Front shell of an egg-shaped toy remote, held in a child's hand and dropped. 200,000 a year. z up from the foot, x across, face toward -y, in mm.
- Back shell: same egg, 41 across at z 25.5, 57 tall. Its lip, 0.65 thick and 0.6 high, lies 0.75 to 1.4 under the skin from z 2.5 up. Its 1.5 pegs reach y -6.2 at x ±8.3, z 45. A 1.7 x 8 screw reaches y -7.1 at x 0, z 23.2.
- Circuit board: front face y -3.2, to be supported.
- Keys: 6.5 x 9, corners 2, at z 42. Two arrows at z 30 point outward from x ±3.6 to ±13.8, 5.4 high, 7.4 at the head.
- Lamp: 3 across, z 49.5.
- On the seam: 5 mm emitter at the top; channel knob 4.1 x 3.6 at z 17 on the -x side, tilted 15°, moving ±2.

Everything the child sees or presses comes through this shell, and all of it faces forward or lies on the seam. An ABS half egg with 1.4 mm walls, 0.9 mm in the middle of the foot, therefore leaves an open-and-shut mould with no slides. The gate is in the foot.

The key openings are 0.15 mm larger all round than the caps. The emitter's hole and the knob's slot are each cut half in this shell, so both parts are simply laid in. The slot allows 0.3 mm beyond the travel at each end.

One central boss takes the screw with 3.9 mm of thread, and its end also backs the board. Two more back it near the top. They have hexagonal sockets, 1.42 mm across flats, for the round 1.5 mm pegs. The flats crush the peg a little and the corners take what is displaced, so the top closes tight without a second screw.

Round the seam, a rebate 0.7 mm deep takes the back's lip and keeps the halves flush.

CAD program (FreeCAD, mm):

```python
"""Egg front."""

import math
import FreeCAD as App
import Part
from FreeCAD import Vector

DRAFT = 1
SLIP = 0.2  # play of a moulded running fit, on the diameter
SNUG = 0.15  # play of a peg, a small journal or a glued seat
SWITCH_STEP = 2
PEG = 1.5
LONG_SCREW = (1.7, 8)
LEAD_IN = 0.3
END_PLAY = 0.1
EGG_RADIUS = 20.5
EGG_WAIST = 25.5
EGG_HEIGHT = 57
EGG_FLAT = 0.5
EGG_WALL = 1.4
EGG_LIP = (0.65, 0.6, 2.5)  # thickness and height of the back's lip, and the z at which it starts
EMITTER = (5, 8.6)
LAMP = (3, 5.2)
LAMP_Z = 49.5
KEY_Z = 42
KEY = (6.5, 9, 2)  # width, height, corner radius
ARROW_Z = 30
ARROW = [(3.6, 2.7), (8.8, 2.7), (9.4, 3.7), (13.8, 0)]  # the upper half of its outline
ARROW_ROUNDING = [1.4, 0, 0.5, 0.5]  # the radii of these corners
SLIDER_Z = 17
SLIDER_TILT = 15
KNOB = (4.1, 3.6)
SLOT_END = 0.3  # the switch stops the slider this far from each end of its slot
EGG_BOARD_Y = -2.2  # its rear face
EGG_BOARD_THICK = 1
EGG_PEG = (8.3, 45)
EGG_SCREW_Z = 23.2
PEG_PRESS = 0.08  # across the flats of a hexagonal socket, whose corners take what the peg crushes

FRONT = Vector(0, -1, 0)
BOARD_FRONT = EGG_BOARD_Y - EGG_BOARD_THICK


def taper(d, x, z, y0, y1, draft=DRAFT / 2):
    """A boss, peg or cored hole along y: d across at y0, and narrowing by the draft toward y1."""
    tip = d / 2 - abs(y1 - y0) * math.tan(math.radians(draft))
    return Part.makeCone(d / 2, tip, abs(y1 - y0), Vector(x, y0, z), Vector(0, y1 - y0, 0))


def egg_radius(z):
    return EGG_RADIUS * math.sqrt(1 - ((z - EGG_WAIST) / (EGG_WAIST + EGG_FLAT if z < EGG_WAIST else EGG_HEIGHT - EGG_WAIST)) ** 2)


def egg_section(inset=0):
    """The left half of the egg's section in the plane of the seam, that far under its skin."""
    centre = Vector(0, 0, EGG_WAIST)
    side = Vector(inset - EGG_RADIUS, 0, EGG_WAIST)
    foot = Vector(0, 0, inset - EGG_FLAT)
    top = Vector(0, 0, EGG_HEIGHT - inset)
    lower = Part.ArcOfEllipse(Part.Ellipse(foot, side, centre), 0, math.pi / 2)
    upper = Part.ArcOfEllipse(Part.Ellipse(top, side, centre), 0, math.pi / 2)
    return Part.Face(Part.Wire([lower.toShape(), upper.toShape(), Part.makeLine(top, foot)]))


def rounded_face(corners):
    """A face in the plane of the seam, from the x, z and radius of each corner."""
    points = [Vector(x, 0, z) for x, z, r in corners]
    radii = [r for x, z, r in corners]
    arcs = []  # the start, middle and end of each corner's arc
    for i, (corner, r) in enumerate(zip(points, radii)):
        before = (points[i - 1] - corner).normalize()
        after = (points[(i + 1) % len(points)] - corner).normalize()
        half = before.getAngle(after) / 2
        start = corner + before * (r / math.tan(half))
        middle = corner + (before + after).normalize() * (r / math.sin(half) - r)
        end = corner + after * (r / math.tan(half))
        arcs.append((start, middle, end))
    edges = []
    for i, (start, middle, end) in enumerate(arcs):
        edges.append(Part.makeLine(arcs[i - 1][2], start))
        if radii[i]:
            edges.append(Part.Arc(start, middle, end).toShape())
    return Part.Face(Part.Wire(edges))


def key_outline(which, grow):
    """The outline of the forward key (0), or of the left (-1) or right (1) arrow, seen from the front."""
    if which:
        half = [(x, z, r) for (x, z), r in zip(ARROW, ARROW_ROUNDING)]
        corners = [(which * x, ARROW_Z + z, r) for x, z, r in half]
        corners += [(which * x, ARROW_Z - z, r) for x, z, r in half[-2::-1]]
    else:
        width, height, radius = KEY
        corners = [(sx * width / 2, KEY_Z + sz * height / 2, radius) for sx, sz in ((-1, -1), (1, -1), (1, 1), (-1, 1))]
    return rounded_face(corners).makeOffset2D(grow)


def egg_shell():
    """The front half of the egg with its flat foot, its rebate, and its halves of the emitter's hole and the slider's slot."""
    thick, height, start = EGG_LIP
    wall = egg_section().cut(egg_section(EGG_WALL)).Faces[0]
    shell = wall.revolve(Vector(0, 0, 0), Vector(0, 0, 1), 180)

    # the rebate stops short of the foot
    rebate = egg_section(EGG_WALL - thick - END_PLAY).extrude(FRONT * (height + END_PLAY))
    rebate = rebate.common(Part.makeBox(30, 10, 60, Vector(-30, -5, start - SLIP)))

    foot = Part.makeBox(20, 20, 1, Vector(-10, -10, -1))
    emitter = Part.makeCylinder(EMITTER[0] / 2 + SNUG, 5, Vector(0, 0, EGG_HEIGHT - 4))

    length, width = KNOB[0] + 2 * (SWITCH_STEP + SLOT_END), KNOB[1] + SLIP
    slot = Part.makeBox(length, width, 4, Vector(-length / 2, -width / 2, -3))
    slot.Placement = App.Placement(
        Vector(-egg_radius(SLIDER_Z), 0, SLIDER_Z), App.Rotation(Vector(0, 1, 0), -90 - SLIDER_TILT)
    )

    for tool in (rebate, rebate.mirror(Vector(0, 0, 0), Vector(1, 0, 0)), foot, emitter, slot):
        shell = shell.cut(tool)
    return shell.removeSplitter()


pegs = [(side * EGG_PEG[0], EGG_PEG[1]) for side in (-1, 1)]

bosses = [taper(2 * LONG_SCREW[0] + 0.6, 0, EGG_SCREW_Z, -EGG_RADIUS, BOARD_FRONT)]
holes = [taper(0.8 * LONG_SCREW[0] + 0.04, 0, EGG_SCREW_Z, BOARD_FRONT, BOARD_FRONT - LONG_SCREW[1] - 3, 0.3)]
for x, z in pegs:
    bosses.append(taper(PEG + 2.5, x, z, -EGG_RADIUS, BOARD_FRONT))
    holes.append(taper(PEG + 2 * LEAD_IN, x, z, BOARD_FRONT, BOARD_FRONT - 1.5 * LEAD_IN, 45))
    corner = (PEG - PEG_PRESS) / 2 / math.cos(math.pi / 6)
    hexagon = Part.makePolygon([
        Vector(x + corner * math.cos(math.radians(60 * (i % 6))), BOARD_FRONT, z + corner * math.sin(math.radians(60 * (i % 6))))
        for i in range(7)
    ])
    holes.append(Part.Face(hexagon).extrude(FRONT * 4))

core = egg_section(EGG_WALL / 2).revolve(Vector(0, 0, 0), Vector(0, 0, 1), 180)
part = egg_shell()
for boss in bosses:
    part = part.fuse(boss.common(core))
part = part.removeSplitter()
for hole in holes:
    part = part.cut(hole)

for which in (-1, 0, 1):
    part = part.cut(key_outline(which, SLIP * 0.75).extrude(FRONT * (EGG_RADIUS + 1)))
part = part.cut(Part.makeCylinder((LAMP[0] + SLIP) / 2, EGG_RADIUS + BOARD_FRONT, Vector(0, BOARD_FRONT, LAMP_Z), FRONT))

result = part.removeSplitter()
Part.show(result)
```
